In each stage of a pump, a loose plastic ring seals round the turning neck of the impeller. This part keeps the ring in place on the stage's flat floor and lets it find its own centre.
- Ring: 44 mm outside, 2.4 mm thick, lying on the floor; its edges away from the floor are chamfered 0.8 mm. It needs 1 mm of float on diameter and a little end play.
- Neck: 36 mm diameter, turning at 2,850 rpm.
- Impeller face: 5 mm above the floor. Keep at least 1.2 mm from it.
- Floor: stainless 304 sheet, to be reached from the ring's side. Keep within 70 mm diameter, as the stage's own seams lie further out.
- Water pressure holds the ring down, so the load is small.
- Clean water to 60 °C; 80,000 a year.

A shallow hat pressed from 0.8 mm 304 holds the ring and welds to the floor without any screws in the water. Inside it is 45 mm across, for the 1 mm of float, and 2.6 mm deep, which leaves the ring 0.2 mm of end play. The inner corner has a 0.8 mm radius, matched by the ring's chamfer.

The top is 3.4 mm above the floor, 1.6 mm short of the impeller. Its 40 mm hole clears the neck by 2 mm all round and still overlaps the ring by 2 mm.

The brim runs out to 64 mm diameter, giving about 8 mm of flat for welding away from the plastic. At this number a press tool pays, and the plain hat shape draws without undercuts.

CAD program (build123d, mm):

```python
"""Ring retainer."""

from build123d import *

TRIM = 2  # on the rims of pressings
SHEET = 0.8
NECK_D = 44
NECK_FLOAT = 1
RETAINER_D, RETAINER_HOLE, RETAINER_H = 64, 40, 3.4


def sheet_section(points, radii, thickness, side=Side.LEFT):
    """The half section of a pressing: one face of the sheet, with a radius at each corner."""
    with BuildSketch(Plane.XZ) as cut:
        with BuildLine():
            FilletPolyline(*points, radius=radii)
            offset(amount=thickness, side=side)
        make_face()
    return cut.sketch.face()


def retainer_shell():
    r = (NECK_D + NECK_FLOAT) / 2 + SHEET
    outside = [(0, RETAINER_H), (r, RETAINER_H), (r, SHEET), (RETAINER_D / 2 + TRIM, SHEET)]
    with BuildPart() as shell:
        revolve(sheet_section(outside, [2 * SHEET, SHEET], SHEET, Side.RIGHT), Axis.Z)
    return shell.part


shell = retainer_shell()
hole = RETAINER_HOLE
outside = RETAINER_D

with BuildPart() as part:
    add(shell)
    Hole(hole / 2)
    Cylinder(outside / 2, 400, mode=Mode.INTERSECT)

result = part.part
```
